- Job: fill the gap between a ball nut's holder and the plate that it is screwed to, so that the nut lies in line with its screw.
- Holder's foot: flat, 52 × 40 mm, with four M5 screws on 40 × 24, centred.
- The facing plate is flat. In the tightest of the four places it is a pocket 54 × 63.
- Gap: 0.5 mm nominal; between 0.2 and 0.8 on any one machine, found at assembly.
- Load: up to 2,480 N along the joint, either way, carried by friction. The screws press with about 5 kN each.
- Dusty workshop, no access after assembly.
- 80 a year.

The joint holds by friction, so the filler must be hard, flat and as large as the foot. Washers under the screws would leave the foot standing on four small spots. I use one full plate, 52 × 40, which still fits the 54 mm pocket.

Stainless 304 shim stock comes in close thicknesses and does not rust in a joint that nobody sees again. It is laser-cut; the nominal piece is 0.5 mm thick, and the same outline is cut from other stock between 0.2 and 0.8 mm.

Four 5.5 mm holes clear the M5 screws. Pressed with 20 kN, the joint holds about 20 × 0.15 = 3 kN against the 2.48 kN push. The pressure on the shim is only 10 MPa, so it does not creep and the nut stays in line. The corners are rounded to 4 mm.

The model, in build123d:

```python
"""Holder shim."""

from collections import namedtuple
from build123d import *

CORNER_R = 4
LEAD_IN = 0.5
CLEARANCE = {3: 3.4, 4: 4.5, 5: 5.5, 6: 6.6, 8: 9}  # ISO 273, medium
HOLDER_W = 52
HOLDER_L = 40
HOLDER_ACROSS = 40
HOLDER_ALONG = 24
HOLDER_SHIM_T = 0.5  # under each holder; picked from 0.2 to 0.8, to bring the nut in line with its supports
UP = (0, 0, 1)
STANDING, HANGING = (Align.CENTER, Align.CENTER, Align.MIN), (Align.CENTER, Align.CENTER, Align.MAX)
HoleKind = namedtuple("HoleKind", "d depth through head sink tap pitch thread fit cone ream reach", defaults=(True, 0, 0, 0, 0, 0, False, 0, 0, 0))
Holes = namedtuple("Holes", "kind way points")  # way: the face's outward direction


def plain(d, depth):
    return HoleKind(d, depth)


def on_top(kind, height, spots):
    return Holes(kind, UP, [(x, y, height) for x, y in spots])


def four(dx, dy=None, about=((0, 0),)):
    """The corners of a rectangle about each of the given centres."""
    return [(x + i * dx / 2, y + j * (dy or dx) / 2) for x, y in about for i in (-1, 1) for j in (-1, 1)]


def at(point, z=UP, x=None):
    return Location(Plane(point, x_dir=x, z_dir=z))


def drill(*groups):
    """Cuts groups of holes into the part being built. Threads are plain, at their major diameter."""
    for kind, way, points in groups:
        with Locations(*[at(point, way) for point in points]):
            for d, depth in ((kind.d, kind.depth), (kind.head, kind.sink), (kind.tap, kind.thread), (kind.ream, kind.reach)):
                if d:
                    Cylinder(d / 2, depth, align=HANGING, mode=Mode.SUBTRACT)
            if kind.cone:
                Cone(kind.d / 2, kind.cone / 2, (kind.cone - kind.d) / 2, align=HANGING, mode=Mode.SUBTRACT)
            if kind.reach == kind.depth:
                with Locations((0, 0, -kind.depth)):
                    Cone(0, kind.d / 2, 0.3 * kind.d, align=HANGING, mode=Mode.SUBTRACT)
            if kind.fit:
                Cone(kind.d / 2, kind.d / 2 + LEAD_IN, LEAD_IN, align=HANGING, mode=Mode.SUBTRACT)
                with Locations((0, 0, -kind.depth)):
                    Cone(kind.d / 2 + LEAD_IN, kind.d / 2, LEAD_IN, align=STANDING, mode=Mode.SUBTRACT)


def outline(corners, plane=Plane.XY):
    """A sketch through corners (x, y, radius), listed anticlockwise."""
    with BuildSketch(plane) as sketch:
        Polygon(*[corner[:2] for corner in corners], align=None)
        for radius in {corner[2] for corner in corners} - {0}:
            spots = [Vector(x, y) for x, y, r in corners if r == radius]
            fillet([v for v in sketch.vertices() if any((Vector(v) - spot).length < 1e-4 for spot in spots)], radius)
    return sketch.sketch


def oblong(x0, x1, y0, y1, r):
    return [(x0, y0, r), (x1, y0, r), (x1, y1, r), (x0, y1, r)]


HOLDER_SHIM_OUTLINE = oblong(-HOLDER_W / 2, HOLDER_W / 2, -HOLDER_L / 2, HOLDER_L / 2, CORNER_R)
HOLDER_SHIM_HOLES = on_top(plain(CLEARANCE[5], HOLDER_SHIM_T), HOLDER_SHIM_T, four(HOLDER_ACROSS, HOLDER_ALONG))

with BuildPart() as shim:
    extrude(outline(HOLDER_SHIM_OUTLINE), HOLDER_SHIM_T)
    drill(HOLDER_SHIM_HOLES)

result = shim.part
```
